A small gearbox for a ride-on car needs its gear room closed and the far ends of its gears held. All sizes in mm; z runs along the axle, and the base's rim is at z 2.4.

- Base: lip to z 10.4, outside radii 35.6 about the axle and 28.6 about (0, -95.5). Posts at (±17, -99) end at z 25.3 and take 2.9 x 16 screws from above. At (±28.5, -26.5) such screws rise from z 23.6 to 37.2.
- Output gear: 70 flange at z 39.8 to 42, to be steadied sideways; above it a 62.3 cup must pass and turn. Leave 0.6 of end float.
- Gear pins: 4.7, ending at z 43, at (0, -39) and (0, -69).
- Their gears end at z 37.6 and 21.0, with 0.6 of float and gate scars within a 7 circle.
- Stall puts 392 N between output gear and nearer pin.
- Fingers and coarse sand stay out. 300,000 a year.

The 392 N between the output gear and its neighbour decides this shape. A drum surrounds the flange with 0.5 mm of play, and the nearer pin's socket lies only about 1.4 mm behind the drum's wall. The flange presses on the drum's far side, and the drum carries that load round to the socket.

PP, moulded in a straight pull with 2.4 mm walls, gives drum, sockets and screw bosses in one piece. A ring with a 64.4 mm hole overlaps the flange by 2.8 mm, which leaves a 0.6 mm gap that no finger can enter.

One boss reaches down to the shorter gear, and a low pad meets the taller one. Both are hollow inside 7.4 mm, so the gears bear outside their gate scars. Nothing tall stands at the far end, so the face falls there at 15 degrees. Two arched recesses give the front screws level seats.

The model, in FreeCAD:

```python
"""Cover."""

import math
import FreeCAD as App
import Part
from FreeCAD import Vector

# pitch radii: module * count / 2
FIRST_PINION_R = 1.25 * 9 / 2
SECOND_WHEEL_R = 1.25 * 39 / 2
SECOND_PINION_R = 2 * 8 / 2
OUTPUT_WHEEL_R = 2 * 31 / 2
SECOND_Y = -(OUTPUT_WHEEL_R + SECOND_PINION_R)  # -39
FIRST_Y = SECOND_Y - (SECOND_WHEEL_R + FIRST_PINION_R)  # -69
PINS = [Vector(0, SECOND_Y, 0), Vector(0, FIRST_Y, 0)]
END_FLOAT, LEVEL_GAP = 0.6, 1  # of each gear, and between two wheels
FIRST_WHEEL_Z, FIRST_WHEEL_W = 3.4, 6
SECOND_WHEEL_Z, SECOND_WHEEL_W = FIRST_WHEEL_Z + FIRST_WHEEL_W + LEVEL_GAP, 10
OUTPUT_WHEEL_Z, OUTPUT_MESH_W = SECOND_WHEEL_Z + SECOND_WHEEL_W + LEVEL_GAP, 16.2
FIRST_TOP = SECOND_WHEEL_Z + SECOND_WHEEL_W + END_FLOAT  # end of the first gear's pinion
SECOND_TOP = OUTPUT_WHEEL_Z + OUTPUT_MESH_W  # end of the second gear's pinion
PIN_L = 47
PIN_Z = -4
PIN_PLAY = 0.1
PIN_HIGH_D = 4.7
WALL = 2.4
DRAFT, FINE_DRAFT = 1, 0.6
LEAD_IN = 0.4
EDGE_R, SMALL_R, ROOT_R = 1.6, 0.5, 0.6
WIDE_R, NARROW_R, NARROW_Y = 37.5, 30.5, -95.5  # the two ends, at the height of the ring
FACE_Z = 41  # flat face of the cover
RING_Z = FACE_Z + 4
RING_HOLE_D = 64.4
CREASE_Y, SLOPE = -73.5, 15  # the face falls toward the motor end
SLOPE_PLANE = App.Placement(Vector(0, CREASE_Y, FACE_Z), App.Rotation(Vector(1, 0, 0), SLOPE))
DRUM_PROUD = 0.05  # of the round output end over the straight sides
BOSS_D = 8.2  # over each gear pin
SOCKET_D, PIN_FLOAT = 9, 0.4  # round each gear pin, on the base and in the cover; room over its end
PAD_D, SCAR_D = 11.4, 7.4  # thrust pad over the second gear; both pinions' ends bear outside their gate scars
RIB_T = 1.6
PILOT_D, CLEAR_D, POST_D = 2.35, 3.2, 6.4
FRONT_X, FRONT_Y = 17, -99
RECESS_W, RECESS_RUN = 11, 7  # the arched recess runs out of the slope this far past its screw
RECESS_Z = FACE_Z - (CREASE_Y - FRONT_Y + RECESS_RUN) * math.tan(math.radians(SLOPE))
FRONT_POST_Z = RECESS_Z - 7
BACK_X, BACK_Y = 28.5, -26.5
WELL_Z = 23.6
FRONT_SCREWS = [Vector(-FRONT_X, FRONT_Y, 0), Vector(FRONT_X, FRONT_Y, 0)]
BACK_SCREWS = [Vector(-BACK_X, BACK_Y, 0), Vector(BACK_X, BACK_Y, 0)]
ORIGIN, UP = Vector(0, 0, 0), Vector(0, 0, 1)


def lean(height, angle=DRAFT):
    """How far a drafted wall moves over that height."""
    return height * math.tan(math.radians(angle))


def polar(radius, angle):
    return radius * math.cos(angle), radius * math.sin(angle)


def post(d, z, to, draft=DRAFT):
    """A round boss or hole: d across at height z, and widening by its draft toward the height `to`."""
    height, base = abs(to - z), Vector(0, 0, min(z, to))
    radii = (d / 2, d / 2 + lean(height, draft))
    if draft:
        low, high = radii if to > z else radii[::-1]
        shape = Part.makeCone(low, high, height, base)
    else:
        shape = Part.makeCylinder(d / 2, height, base)
    return shape.rotated(ORIGIN, UP, 90)  # seam toward +y


def flat_sided(bottom, top):
    """A solid with flat sides between two level polygons."""
    corners = zip(bottom, top, top[1:] + top[:1], bottom[1:] + bottom[:1])
    faces = [Part.Face(Part.makePolygon([a, b, c, d, a])) for a, b, c, d in corners]
    faces += [Part.Face(Part.makePolygon(points + points[:1])) for points in (bottom, top)]
    return Part.makeSolid(Part.makeShell(faces))


def mouth(d, z, way):
    """The lead-in of a hole that opens at height z, upward (1) or downward (-1)."""
    return post(d, z - way * LEAD_IN, z, 45)


def pilot(z, floor):
    """The hole for a tapping screw, from its mouth at height z to its floor."""
    way = math.copysign(1, z - floor)
    hole = post(PILOT_D - 2 * lean(abs(z - floor) - LEAD_IN, FINE_DRAFT), floor, z, FINE_DRAFT)
    return hole.fuse(mouth(PILOT_D, z, way)).removeSplitter()


def housing(z, to, inset=0.0):
    """The oblong from height z up to another: two round ends and their tangents, inset from the cover's outer wall."""
    tangent = math.asin((WIDE_R - NARROW_R) / NARROW_Y)
    turn = math.degrees(tangent)
    wide, narrow = [[r + lean(RING_Z - h) - inset for h in (z, to)] for r in (WIDE_R, NARROW_R)]
    outlines = []
    for h, wide_r, narrow_r in zip((z, to), wide, narrow):
        (x0, y0), (x1, y1) = polar(wide_r, tangent), polar(narrow_r, tangent)
        outlines.append([
            Vector(0, 0, h),
            Vector(x0, y0, h),
            Vector(x1, NARROW_Y + y1, h),
            Vector(0, NARROW_Y, h),
            Vector(-x1, NARROW_Y + y1, h),
            Vector(-x0, y0, h),
        ])
    base = Vector(0, 0, z)
    wide_end = Part.makeCone(wide[0], wide[1], to - z, base, UP, 180 - 2 * turn).rotated(ORIGIN, UP, turn)
    narrow_end = Part.makeCone(narrow[0], narrow[1], to - z, base, UP, 180 + 2 * turn).rotated(ORIGIN, UP, 180 - turn)
    narrow_end = narrow_end.translated(Vector(0, NARROW_Y, 0))
    return flat_sided(*outlines).multiFuse([wide_end, narrow_end]).removeSplitter()


def arch(width, depth, angle=DRAFT):
    """A screw recess, narrowing downward from z = 0: round about its screw, and open toward the motor end."""
    high, low = width / 2, width / 2 - lean(depth, angle)
    end = -(RECESS_RUN + WALL)
    outlines = [
        [Vector(-r, 0, z), Vector(r, 0, z), Vector(r, end, z), Vector(-r, end, z)]
        for r, z in ((low, -depth), (high, 0))
    ]
    round_end = Part.makeCone(low, high, depth, Vector(0, 0, -depth), UP, 180)
    return flat_sided(*outlines).fuse(round_end).removeSplitter()


def cover_body(inset=0.0):
    """The cover as a solid; with an inset, the room that lies so far inside it."""
    body = housing(WALL, FACE_Z - inset, inset)
    above = Part.makeBox(100, 90, 40, Vector(-50, -80, -inset))
    body = body.cut(above.transformed(SLOPE_PLANE.toMatrix()))
    top = [f for f in body.Faces if f.BoundBox.ZMin > WALL + 1]
    rim = [e for f in top for e in f.Edges if abs(e.CenterOfMass.y - CREASE_Y) > 1]
    body = body.makeFillet(max(EDGE_R - inset, ROOT_R), rim)
    # drum that rises to a ring over the cup's flange; outside, the pin bosses stand level with it
    drum_top = RING_Z - inset
    drum = post(2 * (WIDE_R + DRUM_PROUD - inset + lean(inset)), drum_top, WALL).rotated(ORIGIN, UP, 180)
    if not inset:
        drum = drum.multiFuse([post(BOSS_D, RING_Z, WALL).translated(pin) for pin in PINS]).removeSplitter()
        corners = [
            e for e in drum.Edges
            if 1 < abs(e.CenterOfMass.x) < BOSS_D and WALL + 1 < e.CenterOfMass.z < RING_Z - 1
        ]
        drum = drum.makeFillet(SMALL_R, corners)
    drum = drum.makeFillet(SMALL_R, [e for e in drum.Edges if e.CenterOfMass.z > drum_top - 0.1])
    body = body.fuse(drum).removeSplitter()
    # arched screw recesses with level floors
    depth = FACE_Z - RECESS_Z + inset
    recess = arch(RECESS_W + 2 * (inset + lean(depth)), depth)
    for screw in FRONT_SCREWS:
        body = body.cut(recess.translated(screw + Vector(0, 0, FACE_Z)))
    return body


ceiling = FACE_Z - WALL
cover = cover_body()

# broken edge round each screw recess
down_slope = (FRONT_Y - CREASE_Y + lean(SMALL_R, SLOPE)) / math.cos(math.radians(SLOPE))
below = Part.makeBox(100, 50, 10, Vector(-50, -130, RECESS_Z - 10))
for screw in FRONT_SCREWS:
    edge = arch(RECESS_W + 4 * SMALL_R, 3 * SMALL_R, 45).translated(Vector(screw.x, down_slope, SMALL_R))
    cover = cover.cut(edge.transformed(SLOPE_PLANE.toMatrix()).cut(below))

cover = cover.cut(cover_body(WALL))
cover = cover.cut(post(RING_HOLE_D, RING_Z - WALL, RING_Z))

# a boss that reaches down to the first gear, and a thrust pad over the second
second_pin, first_pin = PINS
boss_z = FIRST_TOP + END_FLOAT
cover = cover.fuse(post(SOCKET_D, boss_z, ceiling + ROOT_R, FINE_DRAFT).translated(first_pin)).removeSplitter()
cover = cover.cut(post(SCAR_D, boss_z, boss_z + WALL / 2, -45).translated(first_pin))
pad_z = SECOND_TOP + END_FLOAT
pad = post(PAD_D, pad_z, ceiling, 0).translated(second_pin)
pad = pad.cut(post(SCAR_D, pad_z, ceiling, 0).translated(second_pin))
pad = pad.cut(post(2 * WIDE_R - WALL, pad_z, ceiling, 0))
cover = cover.fuse(pad).removeSplitter()

# pin sockets
for pin in PINS:
    cover = cover.cut(post(PIN_HIGH_D + PIN_PLAY, PIN_Z + PIN_L + PIN_FLOAT, FIRST_TOP, FINE_DRAFT).translated(pin))
cover = cover.cut(mouth(PIN_HIGH_D + PIN_PLAY, ceiling, -1).translated(second_pin))

# spacers under the front screws
for screw in FRONT_SCREWS:
    cover = cover.fuse(post(POST_D, FRONT_POST_Z, RECESS_Z - WALL / 2).translated(screw)).removeSplitter()
    cover = cover.cut(post(CLEAR_D, RECESS_Z, FRONT_POST_Z, FINE_DRAFT).translated(screw))

# bosses for the back screws, tied to the side walls
tie_top, tie_bottom = ceiling + ROOT_R, WELL_Z + RIB_T
for screw in BACK_SCREWS:
    x = screw.x + math.copysign(POST_D / 2, screw.x)
    outlines = []
    for z in (tie_bottom, tie_top):
        narrowing = lean(tie_top - z, FINE_DRAFT)
        dx, dy = (POST_D - RIB_T) / 2 - narrowing, RIB_T / 2 - narrowing
        outlines.append([
            Vector(x - dx, BACK_Y - dy, z),
            Vector(x + dx, BACK_Y - dy, z),
            Vector(x + dx, BACK_Y + dy, z),
            Vector(x - dx, BACK_Y + dy, z),
        ])
    cover = cover.fuse(flat_sided(*outlines)).removeSplitter()
    cover = cover.fuse(post(POST_D, WELL_Z, ceiling + ROOT_R, FINE_DRAFT).translated(screw)).removeSplitter()
    cover = cover.cut(pilot(WELL_Z, ceiling).translated(screw))

result = cover.removeSplitter()
Part.show(result)
```
